A touch screen sits behind an opening in a steel panel that slopes at 45°. We need the frame that covers the opening's edge, leads the eye and finger to the screen, and presses the screen's seal.

All sizes are from the opening's centre, on the panel's outer face. The opening is 123 x 78 mm. The screen's visible area is 108 x 65, and its glass lies 2.2 mm below the panel face. On the glass is a soft foam ring, 109 x 66 inside and 117 x 74 outside, 3 mm thick when free.

Four 3 mm tapping screws come from behind through the 1.5 mm panel at ±80, ±36; they are 8 mm long. No fastener may show in front. The flat of the panel ends 57.5 mm above the centre and 66 mm below it; sideways there is 180 mm each way.

Gloved hands touch it, and it is wiped with isopropanol. Make 500 a year; it must be flame-retardant.

Hidden screws and sloping faces on both sides of a thin frame suit a moulding, and flame-retardant ABS takes paint well. All faces open one way, so a plain two-plate tool without slides makes it.

The frame is 198 x 114 mm and 9 mm high, which covers the screw points and fits the panel's flat. After a 2 mm skirt the outside bevels inward. The window starts at 108 x 65, the visible area, and flares to 130 x 87 in front, so a gloved finger reaches the screen's edge.

The back is cored to walls of about 2.5 mm to avoid sink marks. The wall round the window reaches the panel plane and squeezes the inner half of the foam's width from 3 to 2.2 mm.

Four 6 mm bosses take the screws. Their 2.4 mm holes are 7.1 mm deep: 6.5 mm of screw enters, and 1.9 mm of plastic remains in front. Skirt, window lip and bosses have 0.1 mm of draft.

The model, in FreeCAD:

```python
"""Bezel."""

import FreeCAD as App
import Part
from FreeCAD import Vector


def corners(x, y):
    return [(-x, -y), (x, -y), (-x, y), (x, y)]


BEZEL_W = 198
BEZEL_L = 114
BEZEL_R = 10
BEZEL_H = 9
SKIRT, BEVEL, FLARE, WINDOW_LIP = 2, 9, 11, 1
BEZEL_WALL, DRAFT = 2.5, 0.1
VIEW_W, VIEW_L = 108, 65
BEZEL_BOSSES = corners(80, 36)


def rectangle(w, l, z):
    x, y = w / 2, l / 2
    return Part.makePolygon([Vector(-x, -y, z), Vector(x, -y, z), Vector(x, y, z), Vector(-x, y, z), Vector(-x, -y, z)])


def rounded_rectangle(w, l, r, z):
    x, y = w / 2 - r, l / 2 - r
    arcs = [
        Part.makeCircle(r, Vector(cx, cy, z), Vector(0, 0, 1), start, start + 90)
        for cx, cy, start in [(x, y, 0), (-x, y, 90), (-x, -y, 180), (x, -y, 270)]
    ]
    edges = []
    for arc, following in zip(arcs, arcs[1:] + arcs[:1]):
        edges += [arc, Part.makeLine(arc.Vertexes[-1].Point, following.Vertexes[0].Point)]
    return Part.Wire(edges)


def bezel_form(outer, inner):
    """A frame between a rounded outside and a square window, each given as (level, inset) steps."""
    outside = Part.makeLoft(
        [rounded_rectangle(BEZEL_W - 2 * inset, BEZEL_L - 2 * inset, BEZEL_R - inset, z) for z, inset in outer],
        True,
        True,
    )
    window = Part.makeLoft(
        [rectangle(VIEW_W + 2 * inset, VIEW_L + 2 * inset, z) for z, inset in inner],
        True,
        True,
    )
    return outside.cut(window)


def bezel_outside():
    return bezel_form([(0, 0), (SKIRT, DRAFT), (BEZEL_H, BEVEL)], [(0, 0), (WINDOW_LIP, DRAFT), (BEZEL_H, FLARE)])


ceiling = BEZEL_H - BEZEL_WALL
bezel = bezel_outside()
bezel = bezel.cut(bezel_form([(0, BEZEL_WALL), (ceiling, BEVEL + 0.5)], [(0, BEZEL_WALL), (ceiling, FLARE + 0.5)]))
bezel = bezel.fuse([Part.makeCone(3, 3 + DRAFT, ceiling, Vector(x, y, 0)) for x, y in BEZEL_BOSSES])
bezel = bezel.makeFillet(0.8, [e for e in bezel.Edges if abs(e.CenterOfMass.z - ceiling) < 0.01])
bezel = bezel.cut([Part.makeCylinder(1.2, ceiling + 0.6, Vector(x, y, 0)) for x, y in BEZEL_BOSSES])

result = bezel
Part.show(result)
```
